A sprayer's pressure control unit is screwed to the front of a hollow steel bar, 80 mm square with 5 mm walls. Right behind that bar stands the plastic tank. This part gives one screw its hold.

- The unit's bracket is 3 mm thick and lies on the bar's front face, which is the datum.
- An M8 × 16 screw enters from the front.
- The bar's rear face is 80 mm back. The tank's wall is only 6 mm further, and nothing sharp may point at it. A rubber pad fills that gap; it is glued to the rear face, over this part's end.
- The unit weighs 2.8 kg and hangs on two such screws; at three times gravity that is 82 N.
- The screw's hole must let no rain into the bar, whose only other opening is a 6 mm drain hole through its upper and lower walls.
- The screw is undone for service.
- 50 a year.

A through bolt would put its nut into the 6 mm before the tank, and a thread cut in the bar's wall would have only four turns. So a solid round bar goes right through the section and is welded to both walls. It ends flush front and rear, at 80 mm. In plain 16 mm holes that leaves no room for the welds: a bead would stand proud under the bracket and under the pad. So the bar's designer is asked to countersink its two 16 mm holes for this part to 20 mm, 2 mm deep; the welds fill the countersinks and are ground flush. The same bevel on this part instead would leave only 2 mm of steel between the front weld and the thread, so its ends stay square.

The thread is blind: M8, 18 mm deep, with the core hole running to 22 mm. The screw reaches 13 mm into it, so it can't bottom, and the solid rear end keeps water out and screw points away from the tank.

A diameter of 16 mm leaves 4 mm of steel round the thread. The load is trivial for this. S235 saws, taps and welds easily; the thread is plugged while the frame is coated.

The part in CadQuery (millimetres):

```python
"""Long bush. Its origin is in the middle of its rear end, with Z forward: the thread opens at z = 80, in the bar's front face."""

import cadquery as cq

LINK_SIZE = 80
BUSH_D, BUSH_TAP = 16, 18  # tapped bushes that are welded through the front bars, so that no bolt points at the tank

diameter, pitch = 8, 1.2
length = LINK_SIZE

# A blind tapped hole: the thread at its major diameter, and the core hole beyond it.
r = (diameter - pitch) / 2
depth = BUSH_TAP + 4
core = (
    cq.Workplane("XZ")
    .polyline([(0, length), (r, length), (r, length - depth), (0, length - depth - 0.6 * r)])
    .close()
    .revolve(360, (0, 0, 0), (0, 1, 0))
)

bush = (
    cq.Workplane("XY")
    .circle(BUSH_D / 2)
    .extrude(length)  # square ends: the bar's holes, still plain, must be countersunk for the welds
    .faces(">Z")
    .workplane()
    .hole(diameter, BUSH_TAP)
    .cut(core)
)

result = bush
```
